The video antenna of a small quadcopter is a T: a 24 mm bar lying across the tail on a stem. It needs a holder that keeps it clear of the battery leads and gives way in a crash. Measure from the midpoint between the two rear posts, at the underside of the top plate.
- The posts are 3.5 mm in diameter, at 11.7 mm to each side, and reach 14 mm down.
- The stem is 2.5 mm thick and runs fore and aft on the centreline, 3.6 mm below the plate, from 2 to 8.5 mm behind the posts. The bar and its 3.5 mm thick joint are at the stem's rear end.
- The battery leads rise between the posts, ahead of the line that joins them.
- The holder goes on before the top plate, and a pilot can free the antenna from it without tools.
- One per aircraft, 4,000 a year.

Both posts are within reach, so the holder is a bridge between them, moulded in TPU. Soft material lets it push on, snap round the antenna and bend in a crash.

At each end a 6.2 mm sleeve with a 3.3 mm bore grips the 3.5 mm post. The bridge between them is set back, with its middle 2.8 to 6 mm behind the posts. That leaves the battery leads their space in front and ends short of the antenna's joint.

A groove across the bridge holds the stem. Its seat is 2.3 mm wide, a light squeeze on 2.5 mm, and its mouth is 1.9 mm, so the stem snaps in from below and stays. The 5 mm height leaves 1.4 mm below the stem's axis for those lips.

The sides have 1 degree of draft. The groove's lips are a small undercut, and TPU stretches off the core without a slide.

The part in CadQuery (millimetres):

```python
"""Tail holder. Bridges the rear standoffs under the battery leads and grips the antenna.

The origin lies on the centreline at the underside of the top plate, 52 mm ahead of the midpoint between the rear posts; +y points aft and +z up.
"""

import cadquery as cq

POST_X, POST_Y, SIDE_POST_X = 11.7, 52, 24.2
POSTS = [(-POST_X, -POST_Y), (POST_X, -POST_Y), (-POST_X, POST_Y), (POST_X, POST_Y), (-SIDE_POST_X, 0), (SIDE_POST_X, 0)]
DRAFT = 1
PAD_T = 3
BOTTOM_T = 2.5
POST_H = 14
BOTTOM_Z = PAD_T
DECK_Z = BOTTOM_Z + BOTTOM_T
TOP_Z = DECK_Z + POST_H
SLEEVE_D = 6.2
SLEEVE_BORE = 3.3
HOLDER_H, HOLDER_FROM_Y, HOLDER_TO_Y = 5, 54.8, 58
ANTENNA_Z, ANTENNA_SEAT_D, ANTENNA_MOUTH = TOP_Z - 3.6, 2.3, 1.9


def both_sides(half):
    """The corners of a symmetric outline, from those at +x."""
    return [*half, *[(-x, y) for x, y in reversed(half) if x]]


outline = both_sides([(7, HOLDER_FROM_Y), (POST_X - 2, POST_Y), (POST_X, POST_Y + 2), (8.4, HOLDER_TO_Y)])
bridge = (
    cq.Sketch()
    .polygon([*outline, outline[0]])
    .vertices(cq.selectors.BoxSelector((-9, HOLDER_FROM_Y - 0.3, -1), (9, HOLDER_TO_Y + 1, 1)))
    .fillet(1)
)

sleeves = cq.Workplane("XY").pushPoints(POSTS[2:4]).circle(SLEEVE_D / 2).extrude(-HOLDER_H, taper=DRAFT)

antenna = (
    cq.Workplane("XZ", origin=(0, HOLDER_TO_Y, 0))
    .center(0, ANTENNA_Z - TOP_Z)
    .circle(ANTENNA_SEAT_D / 2)
    .extrude(HOLDER_H, both=True)
    .center(0, -HOLDER_H / 2)
    .rect(ANTENNA_MOUTH, HOLDER_H)
    .extrude(HOLDER_H, both=True)
)

result = (
    cq.Workplane("XY")
    .placeSketch(bridge)
    .extrude(-HOLDER_H, taper=DRAFT)
    .union(sleeves)
    .pushPoints(POSTS[2:4])
    .hole(SLEEVE_BORE)
    .cut(antenna)
)
```
